- Closes the front of an underwater vehicle's pressure hull. Needed: 6 a year.
- Datum: the rim plane, forward positive.
- Rim: butts on the neck of a bolted flange. The neck's bore is 588 mm; its outside follows the dome, up to 630 mm.
- Pole: carries a round connector plate on the wet side, 236 mm across and 22 mm thick, with a 199.6 mm pilot that reaches 4 mm in. Connectors stand 50 mm above the plate.
- A frame stands from 113 to 145 mm ahead of the datum, with a 484 mm round opening that the dome passes through.
- A navigation unit starts at 282 mm; the connectors' cables must bend before it.
- Load: 38 bar from outside at proof, which also presses the plate onto its seat.
- Sea water outside.

A hemisphere on this rim would stand about 310 mm high and run into the navigation unit. A flatter dome fits: a flat crown, a 32 degree cone and an 80 mm inside knuckle, 168 mm high in all. The cone passes the frame's opening with about 10 mm to spare.

It is spun from aluminium 6061 plate, soft and with anneals between passes, and heat-treated before welding. Spinning needs only a simple former, which suits six a year.

The wall is 15.88 mm. Where the cone meets the knuckle, the hoop stress at proof is 3.8 x 261 / (15.88 x cos 58°) = 118 MPa, against a yield of 240. Bending in the knuckle adds to this, so the proof test must confirm it.

The crown is flat to 240 mm outside, so the connector plate seats fully round its 200 mm hole. A 6 mm straight skirt lines the rim up with the neck.

The model, in build123d:

```python
"""Fore dome. z runs aft from the crown's outer face; the rim plane, the brief's datum, lies at z = 167.8."""

import math
from build123d import *

DOME_R, DOME_T, DOME_FLAT, DOME_CORNER, DOME_KNUCKLE, DOME_SLOPE, DOME_SKIRT, DOME_HOLE = 294, 15.88, 120, 40, 80, 32, 6, 200


def sin(angle):
    return math.sin(math.radians(angle))


def tan(angle):
    return math.tan(math.radians(angle))


def outline(*corners):
    """A face through corners (x, y). A third number chamfers the corner or, if negative, rounds it."""
    stops = []
    for before, corner, after in zip(corners[-1:] + corners[:-1], corners, corners[1:] + corners[:1]):
        here, size = Vector(*corner[:2]), corner[2] if len(corner) > 2 else 0
        back, on = (Vector(*before[:2]) - here).normalized(), (Vector(*after[:2]) - here).normalized()
        half = back.get_angle(on) / 2
        leg = size if size >= 0 else -size / tan(half)
        crown = here + (back + on).normalized() * (size - size / sin(half)) if size < 0 else None
        stops.append((here + back * leg, crown, here + on * leg))
    edges = []
    for (start, crown, end), following in zip(stops, stops[1:] + stops[:1]):
        if start != end:
            edges.append(Edge.make_three_point_arc(start, crown, end) if crown is not None else Edge.make_line(start, end))
        if end != following[0]:
            edges.append(Edge.make_line(end, following[0]))
    face = Face(Wire(edges))
    return face if face.normal_at().Z > 0 else -face


def half_section(*corners):
    """Corners (radius, z) of a round piece."""
    return Plane.XZ * outline(*corners)


def dome_line(out):
    """Corners of the fore dome's inside (0) or outside (DOME_T), from the centre hole to the rim."""
    corner, knuckle = tan(DOME_SLOPE / 2), tan(45 - DOME_SLOPE / 2)
    r = DOME_FLAT + DOME_CORNER * corner
    z = DOME_T + (DOME_R - r) * tan(DOME_SLOPE)
    return [(DOME_HOLE / 2, DOME_T - out), (r + out * corner, DOME_T - out, -DOME_CORNER - out), (DOME_R + out, z - out * knuckle, -DOME_KNUCKLE - out), (DOME_R + out, z + DOME_KNUCKLE * knuckle + DOME_SKIRT)]


with BuildPart() as dome:
    revolve(half_section(*dome_line(0), *dome_line(DOME_T)[::-1]), Axis.Z)

result = dome.part
```
